- Carries one battery of 180 × 46 × 84 mm (long, wide, high) and 1.25 kg, under the edge of a quadcopter's lower plate. One is needed on each side.
- Datum: the plate's underside, and a vertical plane on which two ribs of the housing bear, 73 mm below the plate. The ribs are 8 mm wide and stand 32 mm before and behind the middle one of the plate's holes.
- Plate: three 3.4 mm holes, 40 mm apart, 9 mm outboard of that plane. Screws come from above.
- The battery goes in and out from the rear, without tools. Two 20 mm straps hold it on 1 mm rubber strips.
- A separate stop, 10 mm thick, stands at the front on two screws, 26 mm apart.
- Landing: 3 g, so 37 N on the battery.
- No edge may cut a strap, battery or hand.
- 40 a year; dry outdoor use.

The battery needs a floor, one wall and a hanger, which one folded sheet gives. I use 1.5 mm 5052-H32, as it bends well and yields only at about 160 MPa.

The wall stands against the housing's ribs. At the top, a 17 mm flange folds out over the battery and carries three clinch nuts, so the screws can be driven from above. The floor ends in a 12 mm lip. Both ends stay open, and the tray is 192 mm long, for battery and stop.

Windows lighten wall and floor. Between and beside those in the wall, 32 mm of metal remains in all. The battery hangs 23.75 mm outside the wall: 37 × 23.75/(32 × 1.5²/6) = 73 MPa, well below yield even without the ribs' help.

Two slots in the wall, just above the battery, pass the straps. Holes for the stop are at both ends, so the same tray, turned round, serves the other side. Tumbling takes off the sharp edges, but not the points: left square, the six free corners of lip, wall and flange could still hurt a hand or the battery. So they are rounded to 3 mm, which is cut in the flat sheet.

The part in build123d (millimetres):

```python
"""Battery tray. x runs outward from the back of the wall, z up from the underside of the floor."""

from build123d import *

DOWN = (Align.CENTER, Align.CENTER, Align.MAX)
SIDES = (1, -1)  # towards the tray's two ends, along y
M3_CLEAR = 3.4
CLINCH_HOLE = 4.2  # self-clinching nut M3
LOWER_Z = 515
PACK_W = 46
PACK_H = 84
TRAY_Z = 410
TRAY_T = 1.5
TRAY_R = 1.5
TRAY_LIP = 12
TRAY_L = 192
TRAY_W = 51
TRAY_H, TRAY_RELIEF = LOWER_Z - TRAY_Z, 7
TRAY_FLANGE, TRAY_FLANGE_L, TRAY_SCREW_X, TRAY_SCREW_YS = 17, 96, 9, (-40, 0, 40)
TRAY_CORNER = 3  # radius of the free corners of lip, wall and flange
GRIP_T = 1
PACK_TOP = TRAY_T + GRIP_T + PACK_H  # over the tray's underside
BELT_W, BELT_T, BELT_Y = 20, 1.2, 62
SHOE_T = 10
SHOE_SCREW_X = 13


def tray_wall_cutouts():
    with BuildSketch() as cutouts:
        with Locations(*[(s * BELT_Y, PACK_TOP + BELT_T / 2) for s in SIDES]):
            SlotOverall(BELT_W + 5, 4)
        with Locations(*[(s * BELT_Y, 44) for s in SIDES]):
            RectangleRounded(52, 70, 8)
        with Locations((0, 52)):
            RectangleRounded(56, 86, 8)
    return cutouts.sketch


def tray_floor_cutouts():
    with BuildSketch() as cutouts:
        with Locations(*[(TRAY_W / 2, y) for y in (-57, 0, 57)]):
            RectangleRounded(27, 49, 8)
        with Locations((TRAY_T + PACK_W / 2, 0)):
            with GridLocations(2 * SHOE_SCREW_X, TRAY_L - SHOE_T, 2, 2):
                Circle(M3_CLEAR / 2)
    return cutouts.sketch


t = TRAY_T
with BuildPart() as tray:
    with BuildSketch(Plane.XZ):
        with BuildLine():
            FilletPolyline((TRAY_FLANGE, TRAY_H - t / 2), (t / 2, TRAY_H - t / 2), (t / 2, t / 2), (TRAY_W - t / 2, t / 2), (TRAY_W - t / 2, TRAY_LIP), radius=TRAY_R + t / 2)
        trace(line_width=t)
    extrude(amount=TRAY_L / 2, both=True)
    with Locations(*[(0, s * (TRAY_L + TRAY_FLANGE_L) / 4, TRAY_H) for s in SIDES]):
        Box(3 * TRAY_FLANGE, (TRAY_L - TRAY_FLANGE_L) / 2, TRAY_RELIEF, align=DOWN, mode=Mode.SUBTRACT)
    corners = tray.edges().filter_by(lambda e: abs(e.length - t) < 0.01)  # across the sheet's thickness
    fillet(corners.filter_by(lambda e: e.center().X > t or abs(e.center().Y) > TRAY_L / 2 - 1), TRAY_CORNER)  # all but the two inside corners under the flange
    with BuildSketch(Plane.YZ):
        add(tray_wall_cutouts())
    extrude(amount=t, mode=Mode.SUBTRACT)
    extrude(tray_floor_cutouts(), t, dir=(0, 0, 1), mode=Mode.SUBTRACT)
    with Locations(*[(TRAY_SCREW_X, y, TRAY_H) for y in TRAY_SCREW_YS]):
        Hole(CLINCH_HOLE / 2, t)

result = tray.part
```
